The rod of a robot's counterbalance pulls on a fork cast into the upper arm. This pin connects the two. Distances run inward from the fork's outer face.

- Outer wall: 0 to 34 mm, bored 40 mm through.
- Gap: 34 to 96 mm. The rod's roller bearing, 40 mm bore and 38 mm wide, is centred at 65 mm, and its inner ring must be free to float along the pin.
- Inner wall: a blind 40 mm bore from 96 to 128 mm.
- An M8 set screw enters the inner wall radially at 112 mm.
- The outer face is machined flat to 58 mm diameter.
- Load: 34 kN in use, 47 kN at the highest pressure.
- The pin must come out for service, from the outer side only. 200 a year.

Bending decides the diameter that the bearing offers. Between the middles of the pin's two seats the span is 94 mm, with the load spread over 38 mm. The moment is 46.6 kN × (94/4 − 38/8) mm = 874 N m. A solid 40 mm pin has a modulus of 6,283 mm³, so the stress is 139 MPa, comfortable for 42CrMo4.

The pin is turned, hardened and ground to 39.98 mm. It slips into both walls, and the floating inner ring has a hard surface to slide on.

It is 126 mm long under the head and stops 2 mm short of the blind end. The 49 × 6 mm head rests on the machined face and sets the depth. A groove 9 mm wide and 36 mm in diameter at 112 mm receives the set screw. The bore is blind, so the pin cannot be driven out; an M10 thread in the head takes a puller.

The model, in build123d:

```python
"""Front pin."""

import math
from collections import namedtuple
from functools import cache
from build123d import *

DOWN = (0, 0, -1)
LEFT = (0, 1, 0)
FRONT = (1, 0, 0)
PITCH = {3: 0.5, 4: 0.7, 5: 0.8, 6: 1, 8: 1.25, 10: 1.5, 12: 1.75, 16: 2, 20: 2.5, 24: 3}
POINT = 0.3  # length of a drill's point, in diameters
Drilling = namedtuple("Drilling", "at along d depth tap thread pitch ream", defaults=(0, 0, 0, False))


def tapped(spots, along, size, thread, pitch=None):
    pitch = pitch or PITCH[size]
    return [Drilling(at, along, round(size - pitch, 2), thread + math.ceil(3 * pitch), size, thread, pitch) for at in spots]


def facing(at, z, x=None):
    """The place at `at` whose z points along `z`."""
    return Location(Plane(at, x or (LEFT if abs(z[0]) > 0.9 else tuple(Vector(FRONT) - Vector(z) * z[0])), z))


def spun(profile, place=Location()):
    """The solid that an outline of (radius, z) sweeps about z."""
    return Solid.revolve(Face(Wire.make_polygon([(r, 0, z) for r, z in profile])), 360, Axis.Z).moved(place)


def ring(r0, r1, z0, z1):
    return [(r0, z0), (r1, z0), (r1, z1), (r0, z1)]


def outline(corners, plane=Plane.XY):
    """A sketch through corners (x, y) or (x, y, radius)."""
    face = Face(Wire.make_polygon([c[:2] for c in corners]))
    for x, y, radius in (c for c in corners if len(c) > 2):
        face = face.fillet_2d(radius, [face.vertices().sort_by_distance((x, y, 0))[0]])
    return plane * (face if face.normal_at().Z > 0 else -face)


def turn(profile, place=Location(), mode=Mode.ADD):
    revolve(outline(profile, Plane.XZ).moved(place), Axis.Z.located(place), mode=mode)


def drill(*groups):
    for group in groups:
        bits = []
        for h in group:
            mouth = [(h.tap / 2, 0), (h.tap / 2, h.thread), (h.d / 2, h.thread)] if h.tap else [(h.d / 2, 0)]
            bits.append(spun([(0, -3), (mouth[0][0], -3), *mouth[1:], (h.d / 2, h.depth), (0, h.depth + POINT * h.d)], facing(h.at, h.along)))
        add(bits, mode=Mode.SUBTRACT)


Eye = namedtuple("Eye", "d width neck flat bearing")  # bearing: bore, outside, width
ROD_EYE = Eye(112, 56, 46, 68, (40, 68, 38))
FRONT_PIN_L = 126
FRONT_JOURNAL = ROD_EYE.bearing[0] / 2 - 0.01
FRONT_PIN_PROFILE = [(0, -FRONT_PIN_L), (19, -FRONT_PIN_L), (FRONT_JOURNAL, 3 - FRONT_PIN_L), (FRONT_JOURNAL, 0), (24.5, 0), (24.5, 5), (23.5, 6), (0, 6)]
FRONT_PIN_GROOVE, FRONT_PIN_HOLES = ring(18, 21, -116.5, -107.5), tapped([(0, 0, 6)], DOWN, 10, 18)  # for its set screw and for a puller


@cache
def make_front_pin():
    with BuildPart() as pin:
        turn(FRONT_PIN_PROFILE)
        turn(FRONT_PIN_GROOVE, mode=Mode.SUBTRACT)
        drill(FRONT_PIN_HOLES)
    return pin.part


result = make_front_pin()
```
